The last quarter turn of the spiral ledge in our feeder bowl has to sort as well as carry. Contacts have a flat foot 28 x 10 mm with an upright tail across one short end, 8 mm high and bent up at 2.4 mm outside radius. Only those lying across the ledge, tail against the wall, may go on. Those lying lengthwise must fall back into the bowl.

Take the bowl's axis as datum, with 0° at the middle of this quarter and travel towards positive angles. The wall's inner face is at 120 mm radius. The ledge before it is 30 mm wide and ends at -45°. The exit starts at +45°. A wiper crosses 1.8 mm above the ledge, from the wall at 0° to the ledge's inner edge at 17°, with a notch at the wall, 5 mm long and 9.5 mm above the ledge, that lets the tails through. It turns some contacts as it pushes them, so sort under it too.

The bowl shakes at 100 Hz. 40 a year.

The contact's own shape does the sorting: 28 mm one way, 10 mm the other. A window 21 mm wide lies between them.

The ramp is a flat sector of 2 mm stainless 304, laser-cut, from 90 to 120 mm radius. It covers 89.5°, which leaves a small gap at each end. It is welded to the wall at a slope, then lined.

The window runs from 95 to 116 mm radius. A contact lying across reaches about 4 mm over the ledge at the wall, but the bend under its tail takes 2.4 mm of that. It lies flat on about 1.5 mm there and 3 mm at the inner strip, so it still bridges the hole. One lying lengthwise against the wall has its middle at about 114 mm radius, past the 4 mm ledge, and tips in.

The window spans -20° to +25°, about 83 mm along the path. It therefore starts before the wiper and ends after it, and catches contacts that the wiper turns.

The part in CadQuery (millimetres):

```python
"""Sorting ramp."""

import cadquery as cq

BOWL_T = 2
WALL_R = 120
RAMP_W = 30
RAMP_ARC = 90
DROP_OUT_R, DROP_OUT_START, DROP_OUT_ARC = (95, 116), -20, 45  # broadside parts bridge this window under the wiper; those that lie or turn lengthwise fall through


def hoop(radius, z0, z1, start, arc, wall=BOWL_T):
    return (
        cq.Workplane("XZ")
        .moveTo(radius, z0)
        .rect(wall, z1 - z0, centered=False)
        .revolve(arc, (0, 0, 0), (0, 1, 0))
        .rotate((0, 0, 0), (0, 0, 1), start)
    )


def make_bowl_ramp():  # a flat quarter ring, welded in at a slope; five make the spiral
    return hoop(WALL_R - RAMP_W, -BOWL_T, 0, 0.25 - RAMP_ARC / 2, RAMP_ARC - 0.5, RAMP_W)


near, far = DROP_OUT_R
result = make_bowl_ramp().cut(hoop(near, -BOWL_T, 0, DROP_OUT_START, DROP_OUT_ARC, far - near))
```
